- Needed: 100 a year, four to a mobile robot. Each carries a cantilevered wheel axle in the hull's side plate.
- Datum: the plate's outer face, z outward.
- Plate: 10 mm thick, 60 mm bore, four M6 threads on a 74 mm circle.
- Bearings, both 52 mm outside and 15 mm wide: a 6205 from z = -19 to -4 and a 6304 from -99 to -84. A loose sleeve keeps their outer rings apart. Both go in from inboard.
- Shaft seal 32 × 42 × 7, outboard of the bearings, on the axle's 32 mm collar.
- The axle's 58 mm flange turns from z = 7 outward, and a chain runs from z = 9.5.
- Inboard of the plate, stay within 34 mm of the axis.
- Loads: 7 kN radially on the outer bearing, 3.5 kN on the inner, and 0.65 kN along the axle.
- Outdoors in dry weather, with grass and dust.

Both bearings must lie on one axis, and both are 52 mm outside. A single straight bore therefore takes them. Spigot, bore, seal seat and circlip groove are turned from 6061 in one chucking, and only the screw holes go to the mill.

The outer bearing stops against a shoulder at z = -4. The sleeve and the inner bearing follow, and a circlip at z = -99 shuts in the stack. The spigot runs on 6 mm past that point to back up the groove. Its wall is 4 mm, and 2.5 mm at the groove. The load presses on the outer bearing's seat with only 7,000 / (52 × 15) = 9 MPa.

The spigot is 59.96 mm, a close fit in the plate. Outside, a 94 mm flange 6 mm thick carries four countersunk M6 holes, because cap heads 6 mm high would foul the chain, which runs 3.5 mm beyond. A 2 mm lip with a 36 mm hole covers the seal's outer face.

The part in build123d (millimetres):

```python
"""Axle housing."""

import math
from collections import namedtuple
from build123d import *

Clip = namedtuple("Clip", "groove thick wide free")  # a retaining ring: its groove's diameter, its thickness, the groove's width, the diameter of its other edge
BORE_CLIPS = {26: Clip(27, 1.2, 1.3, 23.5), 37: Clip(38.2, 1.5, 1.6, 33.6), 52: Clip(55, 2, 2.15, 47)}  # DIN 472; the two small ones have no lugs
SPIGOT_PLAY = 0.04
SEAL = (32, 42, 7)
OUTER_BEARING = (25, 52, 15)
INNER_BEARING = (20, 52, 15)
BEARING_TOP = -4
BEARING_SPAN = 80
INNER_AT = BEARING_TOP - INNER_BEARING[2] - BEARING_SPAN
CARTRIDGE_D, CARTRIDGE_FLANGE, CARTRIDGE_T, CARTRIDGE_PCD, CARTRIDGE_END = 60, 94, 6, 74, 6
CLEARANCE = {2.5: 2.9, 3: 3.4, 4: 4.5, 5: 5.5, 6: 6.6, 8: 9, 10: 11}
SUNK = 0.2  # countersunk heads lie this far under the surface
EDGE = 0.5  # lead-in chamfer
FLIP = Rot(180, 0, 0)


def eased(points):
    """An outline whose corners (u, v, c) are chamfered by c."""
    out = []
    for before, (u, v, *c), after in zip(points[-1:] + points[:-1], points, points[1:] + points[:1]):
        for other in (before, after) if c else ():
            share = c[0] / math.dist((u, v), other[:2])
            out.append((u + (other[0] - u) * share, v + (other[1] - v) * share))
        out += [] if c else [(u, v)]
    return out


def section(points):
    """Half the section of a turned piece, from its corners (radius, z)."""
    with BuildSketch(Plane.XZ) as half:
        Polygon(*eased(points), align=None)
    return half.sketch


def groove(r, clip, z0, z1):
    """The corners of a retaining ring's groove, in a wall of radius r."""
    return [(r, z0), (clip.groove / 2, z0), (clip.groove / 2, z1), (r, z1)]


Holes = namedtuple("Holes", "places d depth thread thread_depth sink recess reamed", defaults=(0, 0, 0, None, False))


def clear(places, size, deep, sunk=False, recess=None):
    return Holes(places, CLEARANCE[size], deep, sink=2.24 * size + 2 * SUNK if sunk else 0, recess=recess)


def circle_of(pcd, count, z, start=0, down=False):
    return [Rot(0, 0, start + 360 * k / count) * Pos(pcd / 2, 0, z) * (FLIP if down else Pos()) for k in range(count)]


def hole_shape(holes):
    r = holes.d / 2
    steps = [(holes.thread / 2, -holes.thread_depth), (r, -holes.thread_depth)] if holes.thread else []
    if holes.sink:
        steps = [(holes.sink / 2 + 1, 1), (r, r - holes.sink / 2)]  # it also marks a shoulder that stands close by
    if holes.recess:
        steps = [(holes.recess[0] / 2, -holes.recess[1]), (r, -holes.recess[1])]
    with BuildPart() as shape:
        mouth = [(0, 1)] if holes.sink else [(0, 0.3), (steps[0][0] if steps else r, 0.3)]
        revolve(section([*mouth, *steps, (r, -holes.depth), (0, -holes.depth)]), Axis.Z)
    return shape.part


def drill(*sets):
    """Cuts these holes in the piece that is being built."""
    for holes in sets:
        shape = hole_shape(holes)
        with Locations(*holes.places):
            add(shape, mode=Mode.SUBTRACT)


def turned(points, *sets):
    with BuildPart() as piece:
        revolve(section(points), Axis.Z)
        drill(*sets)
    return piece.part


HOUSING_CLIP = BORE_CLIPS[OUTER_BEARING[1]]


def cartridge_section(back, flange):
    """back: the inboard face of its last bearing."""
    bore, spigot, end = OUTER_BEARING[1] / 2, (CARTRIDGE_D - SPIGOT_PLAY) / 2, back - CARTRIDGE_END
    return [(bore, end, 1), (spigot, end, 1), (spigot, 0), (flange / 2, 0, EDGE), (flange / 2, CARTRIDGE_T, 1), (18, CARTRIDGE_T, EDGE), (18, CARTRIDGE_T - 2),
            (SEAL[1] / 2, CARTRIDGE_T - 2), (SEAL[1] / 2, BEARING_TOP, EDGE), (bore, BEARING_TOP), *groove(bore, HOUSING_CLIP, back, back - HOUSING_CLIP.wide)]


AXLE_HOUSING = cartridge_section(INNER_AT, CARTRIDGE_FLANGE)
CARTRIDGE_HOLES = clear(circle_of(CARTRIDGE_PCD, 4, CARTRIDGE_T, 45), 6, CARTRIDGE_T, sunk=True)

result = turned(AXLE_HOUSING, CARTRIDGE_HOLES)
```
